Tennis balls in a launcher's hopper must all find their way to a feed disc that is smaller than the hopper, and this part bridges the difference. Take the disc's axis and the top of its rim as datum: the rim has a radius of 108 mm and turns at up to 10 rpm, the hopper's inner walls stand 139 mm to each side, 142 mm in front and 119 mm behind at 7 mm below the datum and lean outward from there up, the front one by 15°, its floor is 43 mm below, and four M5 screws, which also hold the hopper down, go through that floor 95 mm to each side at 84 mm in front and 83 mm to each side at 96 mm behind. The balls weigh 57 N in all and bring felt fluff and grit, and 2,000 machines a year each need one.

No ball may come to rest on a ledge, so the surface is a cone of 35° all round the disc. Balls slide down it as long as friction stays under tan 35° = 0.7. Its outline stays 2 mm inside the hopper's walls as they stand 7 mm below the datum. The cone's edge lies higher, where the walls have leaned away, so the gap there is about 3 mm behind, 9 mm in front and 13 mm at the front corners. No 66 mm ball can rest in it, but fluff and grit fall through to the hopper's floor. Before the mould is cut, the edge must follow the walls' lean, which brings the gap back to 2 mm all round.

At the bottom a collar reaches 16 mm down round the disc's rim. Its radius of about 110 mm leaves about 2 mm, enough for the disc to turn free and far too little for a ball to wedge.

The part stands on the hopper's floor on four hollow wells, with the screw heads at their bottoms, out of the balls' way. The same screws clamp hopper and funnel, so it needs no fixings of its own. Cone, collar and wells need controlled faces on both sides, which forming can't give, so it is injection moulded in ABS with a 3 mm wall, and 2.1 mm at the wells. The wells taper for draft.

The part in build123d (millimetres):

```python
"""Funnel. A cone from the hopper's walls down to the disc's rim, which is at z = 0. It stands on four wells, through which the hopper is screwed down."""

import math
from collections import namedtuple
from build123d import *

DISC_Y = 36
WALL = 3
SEAM_Z = 412
HOPPER_REAR_Y, HOPPER_DRAFT = 155, 4  # the hopper's rear wall at the seam
REAR_RADII = (12, 6, 8)  # the step that makes room for the transport wheels
Row = namedtuple("Row", "z half front bow corner shoulder bay")  # a level outline: half width, front, its radius, corner radius, rear step
BOWL = [Row(451, 142, -109, 378, 48, 133, 109), Row(580, 149, -143, 378, 48, 137, 113)]
THIN = 1.5
DECK_TOP = SEAM_Z - WALL
WELL_BORE = 10
DISC_LIFT = 5
DISC_H = 44
FUNNEL_R, FUNNEL_SLOPE, FUNNEL_COLLAR, FUNNEL_PLAY = 110, 35, 16, 2
FUNNEL_ROOT, FUNNEL_WELL_ROOT = WALL / 2, WALL / 4  # the radii under the cone, at the collar and at the wells


def tan(degrees):
    return math.tan(math.radians(degrees))


def polar(r, degrees, centre=(0, 0)):
    return centre[0] + r * math.cos(math.radians(degrees)), centre[1] + r * math.sin(math.radians(degrees))


def hopper_rear_y(z):
    return HOPPER_REAR_Y + (z - SEAM_Z) * tan(HOPPER_DRAFT)


Z = Vector(0, 0, 1)
DISC = Pos(0, DISC_Y, DECK_TOP + DISC_LIFT)
FUNNEL = DISC * Pos(0, 0, DISC_H)
Screws = namedtuple("Screws", "d length grip seats")
HOPPER_HOLES = [(side * x, y) for x, y in ((95, -48), (83, 132)) for side in (-1, 1)]
HOPPER_SCREWS = Screws(5, 20, 3 * WALL + THIN, [Pos(*hole, SEAM_Z + 2 * WALL) for hole in HOPPER_HOLES])  # through funnel, hopper, the machine's shell and a steel deck; long enough even where hopper and shell keep the full 5 mm of the sheet they are formed from
CLEARANCE = {3: 3.4, 4: 4.5, 5: 5.5, 6: 6.6, 8: 8.5, 10: 10.5}
LOW = (Align.CENTER, Align.CENTER, Align.MIN)


def bores(seats, d, reach=10):
    """Holes through what lies within reach of each seat."""
    with Locations(*seats):
        Cylinder(d / 2, 2 * reach, mode=Mode.SUBTRACT)


def clear_holes(*sets, place=Location()):
    for screws in sets:
        bores([place.inverse() * at * Pos(0, 0, -screws.grip / 2) for at in screws.seats], CLEARANCE[screws.d], screws.grip / 2 + 1)


def rounded(points, radius):
    """A polygon with round corners; radius is one size, or one for each corner (0: sharp)."""
    radii = radius if isinstance(radius, list) else [radius] * len(points)
    face = Face(Wire.make_polygon(points))
    face = face if face.normal_at().Z > 0 else -face
    for point, r in zip(points, radii):
        if r:
            face = face.fillet_2d(r, [face.vertices().sort_by_distance(Vector(point))[0]])
    return face


def plan(row, back, inset=0):
    """A level outline as runs of points, each run an arc or a line, from the bowed front round to the right."""
    half, front, bow, corner = row.half - inset, row.front + inset, row.bow - inset, row.corner - inset
    shoulder, bay, back = row.shoulder - inset, row.bay - inset, back - inset
    outer, hollow, last = REAR_RADII[0] - inset, REAR_RADII[1] + inset, REAR_RADII[2] - inset
    swing = math.degrees(math.asin((half - corner) / (bow - corner)))
    arc = lambda centre, r, a, b: [Vector(polar(r, a + (b - a) * k / 6, centre)) for k in range(7)]
    line = lambda a, b: [a + (b - a) * k / 6 for k in range(7)]
    arcs = [arc(polar(bow - corner, swing - 90, (0, front + bow)), corner, swing - 90, 0), arc((half - outer, shoulder - outer), outer, 0, 90),
            arc((bay + hollow, shoulder + hollow), hollow, 270, 180), arc((bay - last, back - last), last, 0, 90)]
    right = [run for a, b in zip(arcs, arcs[1:]) for run in (a, line(a[-1], b[0]))] + arcs[-1:]
    left = [[Vector(-p.X, p.Y) for p in run[::-1]] for run in right[::-1]]
    return [arc((0, front + bow), bow, -90 - swing, swing - 90), *right, line(right[-1][-1], left[0][0]), *left]


def plan_face(row, back, inset):
    runs = plan(row, back, inset)
    return Face(Wire([Edge.make_line(run[0], run[-1]) if (run[0] + run[-1] - run[3] * 2).length < 0.001 else Edge.make_three_point_arc(*run[::3]) for run in runs]))


FUNNEL_FOOT = SEAM_Z + WALL - FUNNEL.position.Z
FUNNEL_WELLS = [(x, y - DISC_Y) for x, y in HOPPER_HOLES]


def funnel_room(drop=0):
    """The room above the funnel and in its four wells; with drop, that room and a wall of such a thickness round it."""
    reach, under = 2 * FUNNEL_R, drop / math.cos(math.radians(FUNNEL_SLOPE))
    top, lip = (reach - FUNNEL_R) * tan(FUNNEL_SLOPE), drop * tan(FUNNEL_SLOPE) - under
    with BuildPart() as room:
        outline = [(0, -FUNNEL_COLLAR), (FUNNEL_R - 0.3 + drop * 0.9, -FUNNEL_COLLAR), (FUNNEL_R + drop, lip), (reach, top - under), (0, top - under)]
        revolve(Plane.XZ * rounded(outline, [0, 0, FUNNEL_ROOT + WALL - drop, 0, 0]), Axis.Z)
        with Locations(*[(*well, FUNNEL_FOOT + WALL - drop) for well in FUNNEL_WELLS]):
            Cone(WELL_BORE / 2 + 0.5 + drop * 0.7, WELL_BORE / 2 + 1.5 + drop * 0.7, 1.8 * -FUNNEL_FOOT, align=LOW)
        if drop:
            fillet(room.edges(Select.NEW), FUNNEL_WELL_ROOT)
    return room.part


with BuildPart() as funnel:
    with BuildSketch(Plane.XY.offset(FUNNEL_FOOT)):
        with Locations((0, -DISC_Y)):
            add(plan_face(BOWL[0], hopper_rear_y(FUNNEL.position.Z - WALL), WALL + FUNNEL_PLAY))
    extrude(amount=-3 * FUNNEL_FOOT, dir=Z)
    add(funnel_room(WALL), mode=Mode.INTERSECT)
    add(funnel_room(), mode=Mode.SUBTRACT)
    clear_holes(HOPPER_SCREWS, place=FUNNEL)

result = funnel.part
```
